- Below an analyzer's front door there is a gap through which the base plate and its screws would be seen. This part closes it.
- Datum: x from the middle, y back from the front face, z up from the bench.
- It stands on the base plate's top at z 28. The plate's front tongue is 152 wide and begins at y 20. It has M4 threads at x ±55, y 35.
- The door's lower edge is at z 56 and swings forwards and up; it must not rub.
- The notch in the front shell round this part is 158 wide.
- The space in front of y 20 stays free, because fingers reach up there to grip the door.
- No fixing may show from the front. Loads are only knocks from fingers.
- In plain view, indoors. 300 a year.

A plain angle does this: the upright closes the gap and the foot takes the screws behind it, out of sight. It is laser-cut from 2 mm 5052-H32 aluminium, tumbled, bent once and powder-coated. The tumbling takes off burrs and sharp edges, because fingers pass the upper edge. That needs no tool of its own.

The upright is 26 mm high. From the base at z 28 it reaches z 54 and leaves 2 mm under the door. Its face lies at y 20, level with the front of the tongue, so it takes nothing from the fingers' space.

At 152 mm it is as wide as the tongue and leaves 3 mm to the shell's notch on each side.

The foot is 24 mm deep, with two 4.5 mm holes 110 mm apart and 15 mm behind the face. The bend, 3 mm inside radius, ends 5 mm behind the face. An M4 button head of 7.6 mm therefore sits wholly on the flat.

The model, in CadQuery:

```python
"""Lower strip. The origin is the middle of its face, level with the foot's underside: x 0, y 20, z 28 from the brief's datum."""

import cadquery as cq

CLEAR = {2: 2.4, 2.5: 2.9, 3: 3.4, 4: 4.5, 5: 5.5, 6: 6.6}  # clearance holes, by thread size

STRIP_X = 76
STRIP_H = 26
SHEET = 2
BEND_R = 3
FLANGE = 24
ANGLE_HOLE = 15

width = 2 * STRIP_X
height = STRIP_H
foot_holes = [(x, ANGLE_HOLE) for x in (-110 / 2, 110 / 2)]
d = CLEAR[4]
t = SHEET
bend = BEND_R + t

bent = (
    cq.Workplane("YZ")
    .moveTo(0, height)
    .lineTo(0, bend)
    .tangentArcPoint((bend, 0), relative=False)
    .lineTo(FLANGE, 0)
    .lineTo(FLANGE, t)
    .lineTo(bend, t)
    .tangentArcPoint((t, bend), relative=False)
    .lineTo(t, height)
    .close()
    .extrude(width / 2, both=True)
)

result = bent.cut(cq.Workplane("XY").pushPoints(foot_holes).circle(d / 2).extrude(t))
```
